Side cover of a small robot's torso, left side, in the accent colour. The arm turns in front of it, and a distance sensor looks out through it.

Frame: x to the robot's left, -y forward, z up from the floor.

- Shoulder axis: along x at y = 12, z = 373. The bearing housing ends at x = 101 and has holes for 2.2 mm screws at y = -9.3 and 33.3. Its stop lugs reach 18.2 mm from the axis and stick out past that face.
- A round cap of 51 mm on the arm turns about the axis from x = 104 outward, and should hide the screws. Only its rim, 1.5 mm wide, comes so far in; over the screws it is open to x = 106. Within 32.5 mm of the axis keep x below 105.5, and from there to 38 mm below 104.5: when the arm isn't spread sideways, the bead round its opening comes in to x = 104.8 there.
- Chest and back shells meet this cover along an edge from x = 43 at z = 277, through x = 60 at z = 366, to x = 100 at z = 404. They must come off with arm and flank in place.
- Sensor bezel: upright oval 21 x 50 at (61, -67.5, 319), facing 43 degrees outward from the front, bonded from inside.
- Hand pressure only; 2,000 a year.

The arm stays on while chest and back come off, so the flank has to hang on the shoulder housing alone. It is moulded in ABS, 2.6 mm thick, and painted.

Round the shoulder the skin turns into a flat-faced ring, 76 mm across, that ends at x = 105. Inside it is a well of 53 mm diameter, so the 51 mm cap turns with 1 mm to spare. The well's floor is 1.5 mm thick, lies on the housing and has two 2.5 mm holes. The cap covers the screws. A 37.4 mm bore in the floor clears the stop lugs.

A flat face 67 mm across would rub on the arm: at that edge the arm's bead comes in to x = 104.9, so the two would overlap by almost 0.1 mm. The face is therefore 64 mm across, and falls to x = 104.2 at 65 mm. From there outward the bead, at x = 104.8, passes with 0.6 mm to spare.

Two screws high up would let the lower part swing. Along the front and rear edges, from z = 284 to 368, a lip 1.1 mm thick reaches 3 mm under chest and back. They hold it fore and aft, with 0.1 mm of play, and their edges, 0.2 mm away, stop it inward; yet they lift off without moving the flank. Lips along x would leave the lower part free to swing outward, so these slope with the skin, 1 mm in y for every 2 mm in x in front, and for every 2.7 mm behind. That leaves it 0.2 mm of play outward. Sloped lips don't leave the mould along x with the rest, so it needs a slide at the front edge and one at the rear.

The seats in chest and back must have the same slopes, lie 0.1 mm in y off the lips, and end 0.5 mm past their tips. That is asked of the designer of those shells.

The sensor's oval is cut with 0.1 mm for the glue.

The model, in CadQuery:

```python
"""Left flank."""

import math
import cadquery as cq

WAIST_Y = -12
SHOULDER_X, SHOULDER_Y, SHOULDER_Z = 134, 12, 373  # where pitch and roll cross
WALL = 2.6
SEAM, BOND = 0.2, 0.1  # gap between two shells; glue line
LIP = 3  # at a seam, the inner half of one wall runs this far under the outer half of the other
TORSO = [(255, 56, -68, -11, 46, 2, 2, 0.06, 0), (264, 69, -89, -8, 64, 2.2, 2.2, 0.04, 0), (295, 88, -94, -2, 74, 2.2, 2.3, 0, 0), (328, 91, -90, 4, 79, 2, 2.3, 0, 0),
         (352, 107, -88, 8, 80, 1.9, 2.2, 0, 0), (385, 108, -84, 8, 77, 1.9, 2.2, 0, 0), (414, 106, -77, 8, 69, 2, 2.1, 0.03, 2), (423, 85, -73, 8, 59, 2, 2, 0.05, 3.3),
         (425, 59, -67, 8, 52, 2.1, 2, 0.06, 3.9)]
WAIST_R = 62
TORSO_SEAM_Y = 8
FLANK_EDGE = [(42, 240), (43, 277), (44, 320), (46, 340), (51, 355), (60, 366), (70.5, 374), (83, 380.5), (93.5, 384), (99, 391), (100.5, 404), (100.5, 440)]  # x, z
FLANK_SHEAR = (0.012, -0.012)  # the edge's draft in x and z: chest and back come off between the flanks, which stay on with the arms
FLANK_LIP_Z, FLANK_LIP_T = (284, 368), 1.2
FLANK_LIP_SLOPE = (0.5, 0.37)  # y over x, in front and behind: along the skin, so that chest and back keep the flank from swinging outward
BELLY_RING = 3  # the section at which the chest is creased
RING_R, RING_X, RING_WELL_R, RING_FLOOR = 38, 105, 26.5, 1.5  # its flat face ends 6 mm inside RING_R, clear of the arm's bead
FLANK_SCREW_R = 21.3
SONAR_AT, SONAR_TURN = (61, -67.5, 319), 43
SONAR_OVAL = (21, 50)
SHEET = 2
SERVO_FACE = 16
HORN_FACE = 19.5
YOKE_REACH = 24
HUB_L = 27.5
STOP_LUG_R = 18.2
HOUSING_H = 24
PLATE_TOP = SERVO_FACE + SHEET  # from a servo's middle to the far face of the plate that it hangs on
HUB_X = SHOULDER_X - YOKE_REACH - 2 * SHEET  # face of the arm's hub, on which the cap sits
FRAME_X = HUB_X - HUB_L - HORN_FACE + PLATE_TOP
AROUND = 32


def blend(rows, count):
    """Sections at even steps along the fair curve (a cubic B-spline) that the control rows span."""
    spans, fine = len(rows) - 3, []
    knots = [0, 0, 0, *range(spans + 1), spans, spans, spans]
    for i in range(401):
        u = spans * i / 400
        k = min(int(u), spans - 1)
        d = list(rows[k:k + 4])
        for r in (1, 2, 3):
            for j in range(3, r - 1, -1):
                a = (u - knots[j + k]) / (knots[j + k + 4 - r] - knots[j + k])
                d[j] = mixed(d[j - 1], d[j], a)
        fine.append(d[3])
    run = [0]
    for a, b in zip(fine, fine[1:]):
        run.append(run[-1] + math.hypot(b[0] - a[0], max(abs(q - p) for p, q in zip(a[1:], b[1:]))))
    return [looked_up(run, fine, run[-1] * i / (count - 1)) for i in range(count)]


def mixed(a, b, share):
    return [p + (q - p) * share for p, q in zip(a, b)]


def looked_up(keys, rows, key):
    i = min(max(sum(k <= key for k in keys), 1), len(keys) - 1)
    return mixed(rows[i - 1], rows[i], (key - keys[i - 1]) / (keys[i] - keys[i - 1]))


def oval(left, right, low, high, n_low, n_high):
    """Points round a superellipse, from its top toward the right."""
    points = []
    for k in range(AROUND):
        s, c = math.sin(2 * math.pi * k / AROUND), math.cos(2 * math.pi * k / AROUND)
        n = n_high if c > 0 else n_low
        r = (abs(s) ** n + abs(c) ** n) ** (-1 / n)
        points.append((r * s * (right if s > 0 else left), r * c * (high if c > 0 else low)))
    return points


def upright_ring(z, half, front, mid, back, n_front, n_back, rise, saddle):
    return [cq.Vector(x, mid + y, z + rise * (mid + y) - saddle * (mid + y) ** 2 / 1000) for x, y in oval(half, half, mid - front, back - mid, n_front, n_back)]


def inset(rings, depth):
    """The sections of the surface that lies this far under the given one."""
    def normal(i, k):
        along = rings[min(i + 1, len(rings) - 1)][k] - rings[max(i - 1, 0)][k]
        return along.cross(rings[i][(k + 1) % AROUND] - rings[i][k - 1]).normalized()

    middle = len(rings) // 2
    outward = math.copysign(1, normal(middle, 0).dot(rings[middle][0] - rings[middle][AROUND // 2]))
    return [[p - normal(i, k) * (outward * depth) for k, p in enumerate(ring)] for i, ring in enumerate(rings)]


def hoop(ring):
    return cq.Wire.assembleEdges([cq.Edge.makeSpline(ring, periodic=True, parameters=list(range(AROUND + 1)))])


def surface(rings):
    """The skin through the sections, without the flat ends of the loft."""
    loft = cq.Solid.makeLoft([hoop(ring) for ring in rings], len(rings) == 2)
    return [face for face in loft.Faces() if face.geomType() != "PLANE"]


def walled(*stretches):
    """A closed wall: each stretch of sections is lofted smooth, and a straight band runs from its end to the next one's start."""
    faces = []
    for rings, following in zip(stretches, [*stretches[1:], stretches[0]]):
        faces += surface(rings) if len(rings) > 1 else []
        faces += surface([rings[-1], following[0]]) if rings[-1] is not following[0] else []
    return cq.Solid.makeSolid(cq.Shell.makeShell(faces))


def filled(rings):
    """The solid within the sections, closed by a shallow lid at each end."""
    faces = list(surface(rings))
    for ring in (rings[0], rings[-1]):
        centre = sum(ring, cq.Vector()) * (1 / AROUND)
        facing = (ring[0] - ring[AROUND // 2]).cross(ring[AROUND // 4] - ring[-AROUND // 4]).normalized()
        lid = [centre + (p - centre - facing * (p - centre).dot(facing)) * 0.5 for p in ring]
        faces += [*surface([ring, lid]), cq.Face.makeFromWires(hoop(lid))]
    return cq.Solid.makeSolid(cq.Shell.makeShell(faces))


def flank_cutter(gap):
    """All that lies outside the edge between a flank and the chest or back."""
    wires = []
    for y in (-110, TORSO_SEAM_Y, 110):
        dx, dz = (abs(y - TORSO_SEAM_Y) * s for s in FLANK_SHEAR)
        edge = [cq.Vector(x + dx - gap, y, z + dz + gap) for x, z in FLANK_EDGE]
        corners = [edge[-1], cq.Vector(130, y, edge[-1].z), cq.Vector(130, y, edge[0].z), edge[0]]
        wires.append(cq.Wire.assembleEdges([cq.Edge.makeSpline(edge), *[cq.Edge.makeLine(a, b) for a, b in zip(corners, corners[1:])]]))
    return cq.Solid.makeLoft(wires, True)


def torso_shell(rings):
    def creased_at_belly(rings):
        return [rings[:BELLY_RING], rings[BELLY_RING - 1:BELLY_RING + 1], rings[BELLY_RING:]]

    wall = walled(*creased_at_belly(rings), *[part[::-1] for part in creased_at_belly(inset(rings, WALL))[::-1]])
    waist = cq.Workplane("XY", origin=(0, WAIST_Y, 235)).circle(WAIST_R).extrude(45)
    return cq.Workplane(obj=wall).cut(waist)


def flank_strips(mid_wall, section):
    """One along a flank's front edge, and one along its rear edge. The section's points are taken from the middle of the wall: across the seam, and inward from the lip's slope."""
    edge, (low, high), strips = cq.Edge.makeSpline([cq.Vector(x, TORSO_SEAM_Y, z) for x, z in FLANK_EDGE]), FLANK_LIP_Z, []
    marks = [p for p in edge.positions([k / 40 for k in range(41)]) if low < p.z < high]
    for out, slope in zip((-1, 1), FLANK_LIP_SLOPE):
        way = cq.Vector(FLANK_SHEAR[0], out, FLANK_SHEAR[1])
        line = []
        for p in marks:
            inside = cq.Edge.makeLine(p, p + way * 200).intersect(mid_wall)
            line.append(max((v.Center() for v in inside.Vertices()), key=lambda at: out * at.y))
        strips.append(cq.Solid.makeLoft([
            cq.Wire.makePolygon([p - cq.Vector(u, out * (v - slope * u), 0) for u, v in section], close=True) for p in line]))
    return strips


def sonar_figure(growth):
    width, height = SONAR_OVAL
    return cq.Sketch().rect(width + 2 * growth, height + 2 * growth).vertices().fillet(width / 2 - 1 + growth)


def sonar_opening():
    turn = math.radians(SONAR_TURN)
    plane = cq.Plane(origin=SONAR_AT, xDir=(math.cos(turn), math.sin(turn), 0), normal=(math.sin(turn), -math.cos(turn), 0))
    return (
        cq.Workplane(plane)
        .workplane(offset=-7)
        .placeSketch(sonar_figure(BOND + 0.1), sonar_figure(BOND - 0.1).moved(cq.Location(cq.Vector(0, 0, 12))))
        .loft(ruled=True)
    )


def make_ring(seat):
    """Revolves an outline of (radius, x) about the shoulder's axis."""
    outline = [(RING_R + 2, 78), (RING_R, RING_X - 3.5), (RING_R - 1, RING_X - 1.5), (RING_R - 5.5, RING_X - 0.8), (RING_R - 6, RING_X), (RING_WELL_R, RING_X), (RING_WELL_R - 0.2, seat + RING_FLOOR),
               (STOP_LUG_R + 0.5, seat + RING_FLOOR), (STOP_LUG_R + 0.5, seat), (RING_WELL_R + 2, seat), (RING_WELL_R + 2.3, RING_X - 2.6), (RING_R - 6.5, RING_X - 2.8),
               (RING_R - 2.6, seat - 0.5), (RING_R - 0.6, 78)]
    screws = (
        cq.Workplane("YZ", origin=(seat + RING_FLOOR, SHOULDER_Y, SHOULDER_Z))
        .pushPoints([(s * FLANK_SCREW_R, 0) for s in (1, -1)])
        .circle(1.25)
        .extrude(-3)
    )
    return (
        cq.Workplane(cq.Plane(origin=(0, SHOULDER_Y, SHOULDER_Z), xDir=(0, 1, 0), normal=(0, 0, -1)))
        .polyline(outline)
        .close()
        .revolve(360, (0, 0, 0), (0, 1, 0))
        .cut(screws)
    )


def make_left_flank():
    seat = FRAME_X + HOUSING_H
    torso_rings = [upright_ring(*row) for row in blend(TORSO, 24)]
    # The body that ends half way through a shell's wall: the ring is trimmed by it, and the lips start from it.
    mid_wall = filled(inset(torso_rings, WALL / 2))

    ring_room = cq.Workplane("YZ", origin=(seat - 1, SHOULDER_Y, SHOULDER_Z)).circle(RING_R - 1).extrude(20)
    ring = make_ring(seat).cut(cq.Workplane(obj=mid_wall).cut(ring_room))

    side = cq.Workplane("XY").box(110, 240, 250, centered=False).translate((20, -120, 200))
    ring_hole = cq.Solid.makeCone(RING_R + 0.5, RING_R + 0.5 - 0.085 * 40, 40, cq.Vector(80, SHOULDER_Y, SHOULDER_Z), cq.Vector(1, 0, 0))
    flank = (
        torso_shell(torso_rings)
        .intersect(side)
        .cut(cq.Workplane(obj=ring_hole))
        .union(ring)
        .intersect(cq.Workplane(obj=flank_cutter(-SEAM / 2)))
    )
    for strip in flank_strips(mid_wall, [(-1, 0), (LIP, 0), (LIP, FLANK_LIP_T), (-1, FLANK_LIP_T)]):  # a slide at each edge frees them
        flank = flank.union(cq.Workplane(obj=strip))
    return flank.cut(sonar_opening())


result = make_left_flank()
```
